We need the turning output of a robot joint: it takes torque from the reducer and passes it to the next housing. Peak drive torque is 200 N m; a power-failure stop can reach 370.

Heights from the next housing's face:

- 0: that face has a 72 mm recess and ten M4 hexagon screws on a 98 circle, with 8 mm washers. They are already in place, loose, and are tightened by a spanner from the side.
- 12: our own housing begins. Its face has a 2 mm hole on a 108.5 circle, 23° anticlockwise from a coupling screw as seen from the reducer; a gauge pin put into it past your part's rim finds the joint's zero. A cover ring of 110.2 mm bore closes the gap.
- 13–28: bearing inner ring, 40 bore, eight M4 threads on a 52 circle.
- 29: reducer cup, 20 bore, eight M6 threads on a 30 circle, for 15 kN each. Between them are two 4.1 mm holes, 4.5 deep, on a 34 circle.

A wire tube, 15 outside and 12 inside, is held by your part; it starts at 13 and runs back through the centre. 800 a year.

Every seat is round, so the flange is turned, then drilled, milled and anodised. The M6 heads choose the metal: 15 kN on a 10 mm head over a 6.6 mm hole is about 340 MPa. 6061-T6 would yield; 7075-T6 doesn't.

The M6 screws hold 8 × 15 × 0.15 × 15 = 270 N m by friction, above the 200 peak. Two 4 mm dowels, seated 8 mm deep, take the other 100 of a hard stop. If one bears alone, that is 5.9 kN, or 184 MPa in its seat. A short nose alone centres the cup, so dowels and nose don't fight.

The coupling plate is 110 mm across and 5 mm thick, which leaves 7 mm for the spanner. Ten keyholes pass over the waiting screws: 8.6 mm eyes, then 4.5 mm slots that end after 9° of twist. Two M3 threads from the rim take locating screws that stop it turning back. All other heads sit in recesses, clear of the next housing.

The model, in CadQuery:

```python
"""Large output flange."""

import math
import cadquery as cq

COUPLING_SCREWS, TWIST = 10, 9  # of the keyhole coupling: its screws, and its twist in degrees
SPIGOT = 2
BAND_T = 1.6
SLIDE_RING_T = 1.4
SLIP = 0.01
PILOT = 0.04
INDEX_D, INDEX_ANGLE, INDEX_INSET = 2, 23, 0.75  # a gauge pin through the flange's notch into the housing finds a joint's zero

m, lock_m, count, plate, pilot_r = 4, 3, 8, 5, 36
ring_bore, ring_z, race_d, inner_pcd = 40, 13, 64, 52
cup_z, cup_boss, cup_bore, cup_pcd, cup_m, recess = 29, 6, 20, 30, 6, 42
dowel_d, dowel_sunk, dowel_pcd = 4, 8, 34
tube_d, tube_bore = 15, 12
lock_screw, inner_screw, cup_screw = 12, 16, 30
r, bolt_r = 58, 49

PITCH = {2: 0.4, 2.5: 0.45, 3: 0.5, 4: 0.7, 5: 0.8, 6: 1, 8: 1.25, 10: 1.5, 12: 1.75, 16: 2}
CLEAR = {2: 2.4, 2.5: 2.9, 3: 3.4, 4: 4.5, 5: 5.5, 6: 6.6, 8: 9}
HEAD = {2: 3.8, 2.5: 4.5, 3: 5.5, 4: 7, 5: 8.5, 6: 10, 8: 13, 10: 16, 12: 18}
SINK = {2: 4.2, 2.5: 5, 3: 6, 4: 7.5, 5: 9.5, 6: 11, 8: 14}

flange_r = r - BAND_T - SLIDE_RING_T
cup_seat = cup_z + cup_boss - cup_screw  # where the heads of the flexspline's screws bear
inner_seat = ring_z + 2 * m - inner_screw


def polar(r, angle):
    return r * math.cos(math.radians(angle)), r * math.sin(math.radians(angle))


def chamfered(profile):
    """The corners of a turned profile of (r, z) or (r, z, chamfer)."""
    corners = []
    for before, p, after in zip(profile[-1:] + profile[:-1], profile, profile[1:] + profile[:1]):
        at = cq.Vector(*p[:2])
        ends = [at + (cq.Vector(*q[:2]) - at).normalized() * p[2] for q in (before, after)] if len(p) > 2 else [at]
        corners += [(e.x, e.y) for e in ends]
    return corners


def keyhole():
    """A slot that ends on its screw, with an eye for the hexagon head and its captive washer."""
    inside, outside = bolt_r - CLEAR[m] / 2, bolt_r + CLEAR[m] / 2
    slot = (
        cq.Workplane("XY")
        .moveTo(inside, 0)
        .threePointArc((bolt_r, -CLEAR[m] / 2), (outside, 0))
        .threePointArc(polar(outside, TWIST / 2), polar(outside, TWIST))
        .lineTo(*polar(inside, TWIST))
        .threePointArc(polar(inside, TWIST / 2), (inside, 0))
        .close()
        .extrude(plate)
    )
    eye = cq.Workplane("XY").moveTo(*polar(bolt_r, TWIST)).circle(HEAD[m] / 2 + 0.8).extrude(plate)
    return slot.union(eye)


def ring_of_holes(pcd, count, d, z, depth, start=0):
    return (
        cq.Workplane("XY", origin=(0, 0, z))
        .polarArray(pcd / 2, start, 360, count)
        .circle(d / 2)
        .extrude(depth)
    )


boss, hub, nose, seat = race_d / 2 - 1, ring_bore / 2 - SLIP, cup_bore / 2 - SLIP, tube_d / 2 + 2 * SLIP
flange_profile = [
    (tube_bore / 2, cup_seat, 2), (recess / 2, cup_seat), (recess / 2, -SPIGOT, 0.3),
    # Spigot and keyhole plate
    (pilot_r - PILOT, -SPIGOT, 0.5), (pilot_r - PILOT, 0), (flange_r, 0, 0.4), (flange_r, plate),
    (boss, plate), (boss, ring_z), (hub, ring_z), (hub, cup_z, 0.5), (nose, cup_z),
    (nose, cup_z + 3, 0.3), (seat, cup_z + 3, 0.3), (seat, ring_z), (tube_bore / 2, ring_z),
]

piece = cq.Workplane("XZ").polyline(chamfered(flange_profile)).close().revolve(360, (0, 0, 0), (0, 1, 0))

slot = keyhole()
for k in range(COUPLING_SCREWS):
    piece = piece.cut(slot.rotate((0, 0, 0), (0, 0, 1), 360 * k / COUPLING_SCREWS))

index_notch = (
    cq.Workplane("XY")
    .moveTo(*polar(flange_r - INDEX_INSET + INDEX_D, INDEX_ANGLE))
    .slot2D(3 * INDEX_D, INDEX_D, INDEX_ANGLE)
    .extrude(plate)
)
piece = piece.cut(index_notch)

# Counterbored holes of the inner bearing ring, and the flexspline's holes between them and the tube
piece = (
    piece
    .cut(ring_of_holes(inner_pcd, count, SINK[m], -SPIGOT, inner_seat + SPIGOT))
    .cut(ring_of_holes(inner_pcd, count, CLEAR[m], -SPIGOT, ring_z + SPIGOT))
    .cut(ring_of_holes(cup_pcd, count, CLEAR[cup_m], cup_seat, cup_z - cup_seat, 180 / count))
)

# Two hardened dowels between the flexspline's screws take what friction leaves of a brake stop's torque
piece = piece.cut(ring_of_holes(dowel_pcd, 2, dowel_d, cup_z, -dowel_sunk))

# Two locating screws cross their slots right behind the coupling screws, so the coupling can't twist back.
thread = lock_screw + 1.5
for side in (1, -1):
    mouth = cq.Workplane("YZ", origin=(side * flange_r, side * ((m + lock_m) / 2 + 0.1), plate / 2))
    piece = piece.cut(mouth.circle(lock_m / 2).extrude(-side * thread))
    # the core hole runs on under the blind thread
    core = cq.Workplane("YZ", origin=mouth.plane.origin.toTuple()).circle((lock_m - PITCH[lock_m]) / 2)
    piece = piece.cut(core.extrude(-side * (thread + 3 * PITCH[lock_m])))

result = piece
```
